Needed: the moving half of a folding joint, between a drone's fixed fork and its carbon arm tube. Datum: the hinge station on the arm's axis; x outward, z up.

- The fork's gap is z = ±8. Its ears are 41.5 mm across and end at x = 15.9; the open arm must seat on those ends.
- The arm folds 110° towards +y, and must stop there against the ears' side. On that side the ears' ends are rounded about the pin, to a radius of 15.9 mm.
- An 8 mm upright pin at y = 8 runs in a 10 mm bush, 10 mm long. Above the bush goes a spring stack 16 mm wide and 3.8 mm high; below the tongue lies a 1 mm friction washer.
- A sliding nut with a 41.9 mm bore and a 45° inner cone pulls the joint shut.
- The tube is 38 mm outside and 35 inside, and starts at x = 24.
- A cable plug of 16 x 8.4 mm must pass at y = -8. A 32.8 mm rubber bung seats at x = 38.
- Load: 124 N upwards at x = 482. Wet, with fertiliser.
- 1,200 a year.

The nut must draw the arm square onto the fork, so cone and tube spigot have to share one axis. I turn both in one chucking from 6061-T6, and mill the tongue and the shoulder round it afterwards.

The collar is 41.5 mm across, like the ears, and falls at 45° to the tube's 38 mm, so the nut can slide out over the tube.

The spigot enters the tube by 44 mm for bonding, with 0.15 mm on the diameter for adhesive. Its wall is 1.4 mm at the outer end and 2.7 mm near the collar, where an M4 screw fixes the tube's angle. At the tube's end the moment is 57 N·m, which would be 28 MPa in the spigot alone. The step between the two bores is the bung's seat.

The tongue is 14.8 mm thick, which leaves 0.2 mm in the fork with the washer. A 20 x 11 mm slot beside it lets the plug through. Anodising and the adhesive part the aluminium from the carbon, but the stainless M4 screw touches both and would bridge them in the wet. So it goes in with adhesive on its thread, and adhesive seals its head and the tube's cut end, wiped flush so that the nut still passes.

The model, in CadQuery:

```python
"""Knuckle."""

import math
import cadquery as cq

LEAD_IN = 0.5
TUBE_D = 38
TUBE_BORE = 35
FOLD = 110
FORK_D = 41.5
FORK_GAP = 16
FORK_PLAY = 0.2
PIN_OFFSET = 8
EAR_SIDE = math.sqrt(FORK_D ** 2 - FORK_GAP ** 2) / 2 - PIN_OFFSET
SHOULDER = round(EAR_SIDE * math.tan(math.radians(FOLD / 2)), 1)
BUSH_D = 10
SPRING_SEAT_D = 16.5
DRAG_WASHER = (20, 10.2, 1)
TONGUE_R, TONGUE_LOW, TONGUE_TOP = 10, DRAG_WASHER[2] - FORK_GAP / 2, FORK_GAP / 2 - FORK_PLAY
SPRING_SEAT = TONGUE_TOP - 4.5
WIRE_SLOT, WIRE_Y = (20, 11), -8  # the leads pass beside the tongue, and an XT60 goes through
COLLAR_END = 22  # the 45 degree cone begins here
TUBE_FROM = 24
SPIGOT_D, SPIGOT_END = TUBE_BORE - 0.15, 68
SPIGOT_BORES = [(38, 32), (COLLAR_END, 29.5)]  # floor and diameter; the thicker wall takes the tube's screw
TUBE_SCREW_X, TUBE_SCREW_D = 32, 4  # it clocks the tube, and lies flush so that the sleeve passes
CONE = {d: (COLLAR_END + (FORK_D - d) / 2, d) for d in (FORK_D, TUBE_D)}
KNUCKLE_OUTSIDE = [(SHOULDER, FORK_D), CONE[FORK_D], CONE[TUBE_D], (TUBE_FROM, TUBE_D), (TUBE_FROM, SPIGOT_D), (SPIGOT_END - LEAD_IN, SPIGOT_D), (SPIGOT_END, SPIGOT_D - 1)]
SPIGOT_MOUTH = [(SPIGOT_END - LEAD_IN, SPIGOT_BORES[0][1]), (SPIGOT_END, SPIGOT_BORES[0][1] + 2 * LEAD_IN)]


def turn(outside):
    """A piece turned about the X axis, from its outline."""
    points = [(at, d / 2) for at, d in outside] + [(outside[-1][0], 0), (outside[0][0], 0)]
    return cq.Workplane("XY").polyline(points).close().revolve(360, (0, 0, 0), (1, 0, 0))


def pin_hole(d, floor):
    """A hole on the hinge's axis, from above."""
    return cq.Workplane("XY", origin=(0, PIN_OFFSET, floor)).circle(d / 2).extrude(FORK_D / 2 - floor)


tongue = (
    cq.Workplane("XY", origin=(0, PIN_OFFSET, TONGUE_LOW))
    .moveTo(0, -TONGUE_R)
    .lineTo(SHOULDER, -TONGUE_R)
    .lineTo(SHOULDER, TONGUE_R)
    .lineTo(0, TONGUE_R)
    .threePointArc((-TONGUE_R, 0), (0, -TONGUE_R))
    .close()
    .extrude(TONGUE_TOP - TONGUE_LOW)
)
knuckle = turn(KNUCKLE_OUTSIDE).union(tongue)

for floor, d in SPIGOT_BORES:
    knuckle = knuckle.cut(cq.Workplane("YZ", origin=(floor, 0, 0)).circle(d / 2).extrude(SPIGOT_END - floor))
knuckle = knuckle.cut(turn(SPIGOT_MOUTH))

wire_slot = (
    cq.Workplane("YZ", origin=(SHOULDER, WIRE_Y, 0))
    .slot2D(*WIRE_SLOT, angle=90)
    .extrude(COLLAR_END - SHOULDER)
)
tube_screw = cq.Workplane("XY", origin=(TUBE_SCREW_X, 0, 0)).circle(TUBE_SCREW_D / 2).extrude(-SPIGOT_D)

result = (
    knuckle.cut(wire_slot)
    .cut(pin_hole(SPRING_SEAT_D, SPRING_SEAT))
    .cut(pin_hole(BUSH_D, TONGUE_LOW))
    .cut(tube_screw)
)
```
